In a pool cleaning robot, water rises from a dirt tub through a 0.5 mm woven polypropylene mesh, and this frame carries the mesh and is lifted out by wet fingers for rinsing. Taking the well's floor as zero, the well is 250.6 x 188.2 mm there with 15 mm corners and widens slightly upward; the floor has a 234 x 176 mm opening in its middle, and the well's end walls are cut away above 15.8 mm. A bought rubber edge seal, with a channel for a 1.9 mm edge and a lip that reaches 2.9 mm outward, must close the gap to the wall. The cover above bears down at six places, 51.5 mm up, at x = -90, 0 and 90 and y = ±85 mm. A clogged mesh pushes upward with 2 kPa. Yearly need: 40,000.

Clogged, the mesh lifts with 0.247 x 0.185 x 2000 = 91 N, so the frame must carry that up to the cover's six bearing places, about 15 N each. Six posts do so. They stop 0.1 mm short of the cover, and the two middle ones are 40 mm long and serve as finger grips. By themselves they could not be pinched: only 9 mm is left between them and the well's wall, too little for a fingertip, and their smooth faces give nothing to hook. So each has a fin, 1.8 mm thick at its top, as high as the grip and standing 25 mm inward from its middle, for thumb and finger to take from both sides.

The frame is 247.4 x 185 mm, which leaves 1.9 mm to the wall near the rim's top, so the 2.9 mm lip bites 1 mm. A frame 0.7 mm smaller on every side would leave 2.6 mm and a bite of only 0.3 mm, and as nothing but the seal centres the frame, dirt would get past once it sat further than that to one side. Now the seal, 1.6 mm thick outside the rim with its lip folded flat, lets the frame shift only 0.3 mm, and the far side keeps over half its bite. Its upright rim is 1.9 mm thick at half its height to suit the seal, and 1.75 mm at the top through its draft. It ends 14.5 mm over the well's floor with the mesh below it, so the lip still meets unbroken wall.

Four ribs one way and two the other, 14 mm high and level with the rim, divide the mesh into cells of at most 49 x 62 mm. When the mesh is clogged, each short rib carries 0.049 x 0.185 x 2000 = 18 N over the 170 mm between the posts. Ribs 8 mm high would be too low: with a section of 1.9 x 8 mm (20 mm³) that gives 18 x 170 / 8 / 20 = 19 MPa and, at 1300 MPa stiffness, a bow of 11 mm. The long ribs take off only about a fifth, and polypropylene creeps. At 14 mm the section is 1.95 x 14 mm (64 mm³), which gives 18 x 170 / 8 / 64 = 6 MPa and a bow of 2 mm. Within 6 mm of the rim all six drop to 8 mm to clear the seal. A flat border 9 mm wide rests on the ledge round the opening.

Polypropylene lets the mesh be welded to the frame's flat underside, which is also the mould's parting.

The model, in build123d:

```python
"""Filter frame. Z = 0 is its underside, which lies on the mesh, 0.5 mm over the well's floor. The deck is the cover above."""

import math
from build123d import *

BASE_WALL = 3.5
DRAFT = 1
WHEEL_R = 63
AXLE_Z = WHEEL_R
PLINTH_Z = 124
WELL_X = 126.3
WELL_Y = 95.1
WELL_R = 16.3
MESH_T, FILTER_TOP, FILTER_RIM, FILTER_WALL, FILTER_GRIP_Y = 0.5, 81, 9, 1.9, 85
FILTER_POSTS = ((-90, 12), (0, 20), (90, 12))  # where the deck holds the filter down: x and half length
MESH_Z = AXLE_Z + BASE_WALL
HOOD_LIP = 6


def tan(degrees):
    return math.tan(math.radians(degrees))


def rib(x0, x1, y0, y1, tip, root, draft=0.6):
    """A rib along Z with these sizes at its tip, drafted toward its root."""
    grow = tan(draft) * abs(root - tip)
    return Solid.make_loft([Wire.make_polygon([(x0 - g, y0 - g, z), (x1 + g, y0 - g, z), (x1 + g, y1 + g, z), (x0 - g, y1 + g, z)]) for g, z in ((0, tip), (grow, root))], True)


def tapered(sketch, z0, z1, draft=DRAFT):
    """A sketch at z0, drawn up or down to z1 and narrowing on the way."""
    face = sketch.faces()[0]
    face = face if face.normal_at().Z > 0 else -face
    solid = Solid.extrude_taper(face, (0, 0, abs(z1 - z0)), draft) if draft else Solid.extrude(face, (0, 0, abs(z1 - z0)))
    return (solid if z1 > z0 else solid.mirror(Plane.XY)).translate((0, 0, z0))


def rounded(x, y, radius):
    """A rounded rectangle from its half sizes."""
    with BuildSketch() as outline:
        RectangleRounded(2 * x, 2 * y, radius)
    return outline.sketch


FILTER = (WELL_X - 2.6, WELL_Y - 2.6, WELL_R - 2.6)  # half sizes and corner radius; the seal's lip bites 1 mm

x, y, r = FILTER
top = FILTER_TOP - MESH_Z - MESH_T
with BuildPart() as frame:
    add(tapered(rounded(x, y, r), 0, top, 0.6))
    add(tapered(rounded(x - FILTER_WALL, y - FILTER_WALL, r - FILTER_WALL), top, 2, 0.6), mode=Mode.SUBTRACT)
    add(tapered(rounded(x - FILTER_RIM, y - FILTER_RIM, 6), 2, 0), mode=Mode.SUBTRACT)
    for inset, high in ((1.2, 8), (FILTER_WALL + 6, top)):  # the ribs' low ends clear the seal
        add([rib(k * x / 2.5 - 0.9, k * x / 2.5 + 0.9, inset - y, y - inset, high, 0) for k in (-1.5, -0.5, 0.5, 1.5)])
        add([rib(inset - x, x - inset, k * y / 3 - 0.9, k * y / 3 + 0.9, high, 0) for k in (-1, 1)])
    grip = PLINTH_Z - HOOD_LIP - 0.1 - MESH_Z - MESH_T
    with Locations((0, -FILTER_GRIP_Y), (0, FILTER_GRIP_Y)):  # posts that the deck holds down; the middle ones are the finger grips
        add([rib(at - half, at + half, -0.9, 0.9, grip, 1) for at, half in FILTER_POSTS])
    add([rib(-0.9, 0.9, y0, y0 + 25, grip, 0) for y0 in (-FILTER_GRIP_Y, FILTER_GRIP_Y - 25)])  # the grips' fins, for thumb and finger

result = frame.part
```
